The barrel joins the knob of a rotary drive to its dial and turns on a fixed tube, 30 mm across. Distances in mm start at its dial end.

The dial's 49.95 spigot enters for 8. Behind it a magnet yoke, 49.8 across, lies from 8 to 39; it is pinned to the dial and must not be squeezed. A bearing 30 x 42 x 7 lies from 67 to 74; the barrel pushes it back against a ring on the tube with 75 N, touching only the outer ring, outside 38.5. The knob meets the barrel at 74, and its skirt, bored 64.2, comes forward over the outside to 63.

Dial and knob each bring four M3 screws on a 57 circle, which stand out 5. The knob's are undone at each service. Torque reaches 3 N m. It is in the open, handled, and baked at 120 °C. Yearly number: 300.

Screws that come out at each service want durable threads, and a handled surface should need no coating. Polished 304 gives both. The price is weight: 119 cm³ x 7.9 g = 0.94 kg, about three times the same shape in aluminium.

The outside is 64 mm, to enter the knob's skirt. The front bore is 50 mm and takes the dial's spigot with 0.05 mm of play. It runs on to 39.2 mm, so the yoke keeps 0.2 mm of end room. The bore then narrows to 38.5 mm as far as the rear bearing's seat, where the step pushes the bearing by its outer ring alone. The seat is 42.01 mm across and 7 mm deep, so the ring ends flush.

The wall round the 50 mm bore is 7 mm thick, enough for M3 threads on the 57 mm circle. They are 6.5 mm deep for screws that reach in 5 mm.

The piece is turned from hollow bar and bored from each end.

The part in CadQuery (millimetres):

```python
"""Barrel."""

import math
import cadquery as cq

EDGE = 0.3  # broken edges
LOOSE = 0.2
SEAT = 0.01
M3 = 3
M3_CORE = 2.5
POINT = 140  # drill point
AIR_OD, AIR_W = 42, 7  # 6806
AIR_LIP = 38.5  # bore of a shoulder that touches only the outer ring
MAGNET_L = 30
MAGNET_AT = 84
YOKE_L = MAGNET_L + 1  # longer at the back, so that the barrel cannot bear on the brittle magnets
BARREL_END = 150
DIAL_GAP = 0.8
COLLAR_AT = 47
COLLAR_L = 17.2
SCALE_AT = COLLAR_AT + COLLAR_L + DIAL_GAP
SCALE_L = 11
YOKE_D = 50
END_SCREWS = 4
END_PCD = 57
END_TAP = 6.5
END_DRILL = 8.5
BARREL_D, BARREL_AT = 64, SCALE_AT + SCALE_L
BARREL_L, YOKE_SEAT = BARREL_END - BARREL_AT, MAGNET_AT + YOKE_L + LOOSE - BARREL_AT


def tapped(d, core, tap, depth):
    """A blind tapped hole with its drill point, from z = 0 along +z."""
    tip = depth + core / 2 / math.tan(math.radians(POINT / 2))
    return (
        cq.Workplane("XZ")
        .polyline([(0, 0), (d / 2, 0), (d / 2, tap), (core / 2, tap), (core / 2, depth), (0, tip)])
        .close()
        .revolve(360, (0, 0, 0), (0, 1, 0))
        .val()
    )


barrel = (
    cq.Workplane("XY")
    .circle(BARREL_D / 2)
    .extrude(BARREL_L)
    .faces("<Z").chamfer(EDGE)
    .faces(">Z").chamfer(0.5)
    .faces(">Z").workplane(origin=(0, 0, BARREL_L)).hole(AIR_LIP)
    .faces(">Z").workplane(origin=(0, 0, BARREL_L)).hole(AIR_OD + SEAT, AIR_W)
    .faces("<Z").workplane(origin=(0, 0, 0)).hole(YOKE_D, YOKE_SEAT)
    .faces("<Z").edges(cq.selectors.RadiusNthSelector(0)).chamfer(0.5)
    .faces(">Z").edges(cq.selectors.RadiusNthSelector(0)).chamfer(EDGE)
)

end_hole = tapped(M3, M3_CORE, END_TAP, END_DRILL)
for end in ("<Z", ">Z"):
    barrel = (
        barrel.faces(end)
        .workplane(invert=True, origin=(0, 0, 0))
        .polarArray(END_PCD / 2, 0, 360, END_SCREWS)
        .cutEach(lambda loc: end_hole.moved(loc), True)
    )

result = barrel
```
